When a robot joint loses power, a sprung pin has to catch its motor shaft. Your part is what the pin catches.

It sits loose on a 24 mm shaft, gripped between two flat bronze washers of 33 mm outside, which turn with the shaft. They are set so that the part slips at 1.5 Nm, which protects the gear from a dead stop. The pin is 4 mm thick, with a 0.5 mm chamfer round its tip, and moves radially: its tip waits 22 mm from the axis and drops to 18 mm.

The gear behind the shaft is 101:1. Once caught, the joint may move by no more than 0.1°, because a surgical drill hangs on it. The joint turns at up to 180° a second; its drive brakes the motor as it lets the pin go, and the pin catches below half that speed. Expect repeated catches at speed, in a dry, closed housing. Three joints in each machine use it, so 60 a year.

At the shaft, 0.1° of the joint is 10°. That sets the number of teeth. With 3 mm teeth and a 4 mm pin, twelve leave 30 - 21.6 = 8.4° of play, or 0.083° at the joint; eleven would leave 11.1° and miss.

The outline is flat, so I laser-cut it from 3 mm stainless 420 and harden it, for the pin strikes the same flanks again and again.

The hub is 33 mm across, the same as the washers, so the whole of their faces grips. The teeth reach 20.75 mm from the axis: 1.25 mm clear of the waiting pin, and overlapped by 2.75 mm when it drops. At 1.5 Nm the pin pushes with about 80 N, and a tooth bends at roughly 40 MPa, which leaves plenty for the blow.

Corners are rounded by 0.6 mm. The bore is 24.2 mm, free to slip on the shaft.

One weakness remains: a pin that lands on a tooth's tip lets the shaft turn on, by up to a full 30° pitch, before it catches. That is 0.3° at the joint, and it holds only for a slow shaft. At the joint's full 180° a second the 8.4° gap passes in 0.46 ms, too short for the pin to sink in, so it skips from tooth to tooth until the motor's braking has brought the joint below half speed.

CAD program (build123d, mm):

```python
"""Large brake star. Free on the shaft between its friction washers, it slips at 1.5 Nm (wrists 0.28): the joint's peak torque.
So a stop at speed is braked, not blocked, and a joint without power can be forced away from the patient."""

from collections import namedtuple
from build123d import *

WaveSpring = namedtuple("WaveSpring", "outside strip turns fitted free newtons")
JOINT_SIZES = dict(  # (axes 1 to 3, axes 4 to 6); heights run from the joint face toward the cap
    name=("Large", "Small"),
    body=(118, 76),
    wall=(4.5, 3.5),
    front=(6, 4.5),
    blend=(3, 2),
    branch=(116, 75),
    branch_z=(65, 47),
    branch_x=(70.85, 46),
    cut_low=(71, 51),
    cut_high=(126, 86),
    cap_top=(135, 102),
    cap_inset=(16, 10),
    cap_wall=(2.5, 2),
    clock=(60, 0),  # turns the posts, the brake and the board
    collar=(3, 2),
    band=(11, 7.9),
    band_thick=(1.5, 1),
    spigot=(102, 64),
    spigot_length=(10.5, 7.5),
    throat=(92, 60),
    recess=(88, 52),
    recess_z=(-3, -2),
    lock_z=(5.3, 3.8),
    screw=(4, 3),
    screws=(8, 8),  # on the output
    gear_screws=(12, 8),
    gear=(110, 70),  # strain wave units of sizes 25 and 14
    gear_circle=(102, 64),
    gear_pilot=(88, 54),
    gear_front=(12, 9.5),
    gear_back=(34, 26.5),
    output=(86, 52),
    output_bore=(64, 36),
    output_circle=(77, 44),
    output_z=(9, 7),
    wave=((13, 25), (10, 19)),
    shield_back=(37, 29),
    ledge=((41, 51), (32, 40)),  # the ring in the housing that the drive is screwed to
    case=(85, 55),
    case_back=(85, 62),
    stator=(76, 50),
    stator_z=((48, 72), (37, 53)),
    rotor=(44, 29),
    rotor_z=((50, 70), (39, 51)),
    bearing=((25, 28.8, 37, 7), (15, 17.9, 24, 5)),  # 6805 and 6802: bore, inner ring, outside, width
    bearing_z=((36, 76), (28, 55)),
    bearing_spring=((0.4, 2, 53), (0.2, 1.8, 22)),  # the wave washer behind the rear bearing: strip, free height, newtons as fitted
    rotor_seat=(28, 17.5),
    shaft_end=(24, 14),
    shaft_flat=(11, 6.5),
    shaft_bore=(18, 10.6),
    seal=((20, 26, 4), (12, 18, 3)),  # on the shaft's nose: bore, outside, width
    circlip=((0.7, 1.5, 0.5), (0.5, 1.1, 0.35)),  # spiral retaining rings: thickness, radial wall, depth of the groove
    tube=(16, 10),
    tube_bore=(14, 8.8),  # passes the loom's plugs
    clutch=(33, 19),
    friction_washer=(1.5, 1),
    clutch_spring=(WaveSpring(32, 0.6, 3, 2.7, 5.2, 270), WaveSpring(19, 0.35, 4, 2.2, 4.5, 87)),
    star=(21, 13),
    star_teeth=((12, 3), (10, 2)),  # number and width
    star_thick=(3, 2),
    pin=(4, 3),
    solenoid=((22, 14, 10), (15, 10, 7)),
    stroke=(4, 3),
    lead_hole=((28.5, 14), (18.2, 9.5)),  # passes the motor's plug
    post_circle=(99, 61),
    post_screw=(3, 2.5),
    posts=((50, 10), (35, 8)),
    board=(107, 67.6),
    notch=((38, 18), (23, 12)),
    magnet_ring=(26, 17),
    guide_flange=(24, 18),
    loom=(5, 3.5),
    core=(2, 1.2),
    sockets=(((0, 30), (30, -25), (29, 0), (43, 16)), ((0, 21), (17, -16.5), (18, 0), (23, 12.5), (1, -23))),  # on the board: tube, branch, motor, brake, tool
    plug=(9, 7),
)
Joint = namedtuple("Joint", JOINT_SIZES)
LARGE, SMALL = (Joint(*column) for column in zip(*JOINT_SIZES.values()))
SPIGOT_PLAY = 0.1
j = LARGE

count, width = j.star_teeth
with BuildPart() as star:
    with BuildSketch() as outline:
        Circle(j.clutch / 2)
        with PolarLocations(0, count, 180 / count):
            Rectangle(j.star - 0.25, width, align=(Align.MIN, Align.CENTER))
        fillet(outline.vertices(), 0.6)
        Circle(j.shaft_end / 2 + SPIGOT_PLAY, mode=Mode.SUBTRACT)
    extrude(amount=j.star_thick)

result = star.part
```
